- Closes the cable end of a sealed underwater thruster and supports the tail of its shaft.
- Lengths run inward from the can's end face.
- Can: outside Ø42. Bore Ø36 to 9.2 mm, then a ramp to Ø35 at 10.7 mm, which runs to 18 mm. Two M3 countersunk holes lie opposite each other at 4.5 mm.
- Bearing 607 (7 × 19 × 6), pressed on the shaft, lies from 11 to 17 mm. Another bearing locates the shaft, so this one must be free to slide.
- Cable: enters on the axis through an M10 × 1.5 gland with an 8 mm thread. Its three 1.6 mm wires go on past the bearing to the motor and must not be twisted during fitting.
- Outside pressure: 1 MPa.
- Needed: 600 a year.

Because the wires may not twist, the cap is pushed in and held by two screws instead of being screwed in as a whole. It is turned from 6061-T6 bar, with bearing seat and spigot cut in one chucking so that they run true.

The 17 mm spigot has a Ø35.9 land for the screws and a smaller part for the O-ring. A groove of Ø32.6 in the Ø35 bore squeezes a 1.5 mm cord by 20 %. The ring passes the screw holes before the ramp squeezes it.

The bearing slides in a Ø19.02 seat with 0.3 mm behind it, so the cap can't load the balls endwise. Behind the seat a Ø16 recess gives the wires room to turn, and a milled slot 5 mm wide takes them past the bearing. The slot leaves 1.3 mm of wall under the O-ring groove, the thinnest place in the cap.

CAD program (build123d, mm):

```python
"""Tail cap. z runs inward from its outer face, so the can's end face lies at z = 6."""

import math
from build123d import *

def chamfered(profile):
    """The points of a turned profile (diameter, z), with each corner (diameter, z, chamfer) broken."""
    points = []
    for k, (d, z, *size) in enumerate(profile):
        for other in (profile[k - 1], profile[k + 1]) if size else ():
            step = size[0] / math.hypot((other[0] - d) / 2, other[1] - z)
            points.append((d + (other[0] - d) * step, z + (other[1] - z) * step))
        points += [] if size else [(d, z)]
    return points


def half_section(outside, inside=()):
    """The face to revolve about z. Both profiles run toward +z."""
    points = list(dict.fromkeys(chamfered(outside) + chamfered(inside)[::-1]))
    return Face(Wire.make_polygon([(d / 2, 0, z) for d, z in points]))


def band(d0, d1, z0, z1):
    """The section of a plain ring or groove."""
    return half_section([(d1, z0), (d1, z1)], [(d0, z0), (d0, z1)])


def place(origin, z_dir=(0, 0, 1), x_dir=None):
    return Plane(origin=origin, z_dir=z_dir, x_dir=x_dir).location


SIDES = (1, -1)
PITCH = {2: 0.4, 2.5: 0.45, 3: 0.5, 4: 0.7, 5: 0.8, 6: 1, 10: 1.5, 14: 1.5}
BEARING_607 = (7, 10.8, 19, 6)
SLIDING_SEAT = 19.02
GLAND_M = 10
GLAND_SHORT = 8
GLAND_GROOVE = 1.2
CAP_GROOVE = 2.1
PUSH_LAND, PUSH_LENGTH, PUSH_SEAL_AT, PUSH_SCREW_AT, PUSH_THREAD, PUSH_PLAY = 9, 17, 13, 4.5, 4.2, 0.1


def push_spigot(land, z, way):
    d = land - PUSH_PLAY
    steps = [(d, 0), (d, PUSH_LAND - 0.5), (d - 1, PUSH_LAND), (d - 1, PUSH_LENGTH, 0.5)]
    return [(d, z + way * s, *c) for d, s, *c in steps][::way]


def push_grooves(land, z, way):
    middle = z + way * PUSH_SEAL_AT
    return [(land - 1 - 2 * GLAND_GROOVE, middle - CAP_GROOVE / 2, middle + CAP_GROOVE / 2)]


def push_holes(d, z, way):
    return [place((0, s * d / 2, z + way * PUSH_SCREW_AT), (0, s, 0)) for s in SIDES]


CAN_D = 42
CAN_Z = (6, 120)
TAIL_LAND = 36
TAIL_END = CAN_Z[0] + PUSH_LENGTH
TAIL_RECESS = 16
TAIL_BEARING_Z, END_FLOAT = TAIL_END - BEARING_607[3], 0.3
TAIL_FLOOR = TAIL_BEARING_Z - END_FLOAT
TAIL_OUTSIDE = [(GLAND_M, 0), (CAN_D, 0, 2), (CAN_D, CAN_Z[0], 0.3), *push_spigot(TAIL_LAND, CAN_Z[0], 1), (20, TAIL_END)]
TAIL_INSIDE = [(GLAND_M, 0), (GLAND_M, GLAND_SHORT), (TAIL_RECESS, GLAND_SHORT), (TAIL_RECESS, TAIL_FLOOR), (SLIDING_SEAT, TAIL_FLOOR),
               (SLIDING_SEAT, TAIL_END - 0.5), (20, TAIL_END)]
TAIL_GROOVES = push_grooves(TAIL_LAND, CAN_Z[0], 1)
LEAD_SLOT = (5, 12.5, 9)  # width, reach to the centre of its round end, and floor of the way for the motor's leads past the bearing


def blind_thread(d, depth):
    """A tapped hole down from z = 0, with the drill's run-out and point under it."""
    core, drilled = d - PITCH[d], depth + 2 * PITCH[d]
    return half_section([(0, -drilled - 0.3 * core), (core, -drilled), (core, -depth), (d, -depth), (d, 0), (0, 0)])


def sink(section, places):
    """Cuts a hole of that section at each place of the part being built; a place's +z points out of the metal."""
    with Locations(*places):
        add(Solid.revolve(section, 360, Axis.Z), mode=Mode.SUBTRACT)


def turned(outside, inside=(), grooves=()):
    """Revolves the profile into the part being built, and cuts its outside grooves (root diameter, from, to)."""
    revolve(half_section(outside, inside), Axis.Z)
    for d, z0, z1 in grooves:
        revolve(band(d, 2 * d, z0, z1), Axis.Z, mode=Mode.SUBTRACT)


TAIL_HOLES = push_holes(TAIL_LAND - PUSH_PLAY, CAN_Z[0], 1)

with BuildPart() as cap:
    turned(TAIL_OUTSIDE, TAIL_INSIDE, TAIL_GROOVES)
    with BuildSketch(Plane.XY.offset(LEAD_SLOT[2])):
        with Locations((LEAD_SLOT[1] / 2, 0)):
            SlotCenterToCenter(LEAD_SLOT[1], LEAD_SLOT[0])
    extrude(amount=TAIL_END, mode=Mode.SUBTRACT)
    sink(blind_thread(3, PUSH_THREAD), TAIL_HOLES)

result = cap.part
```
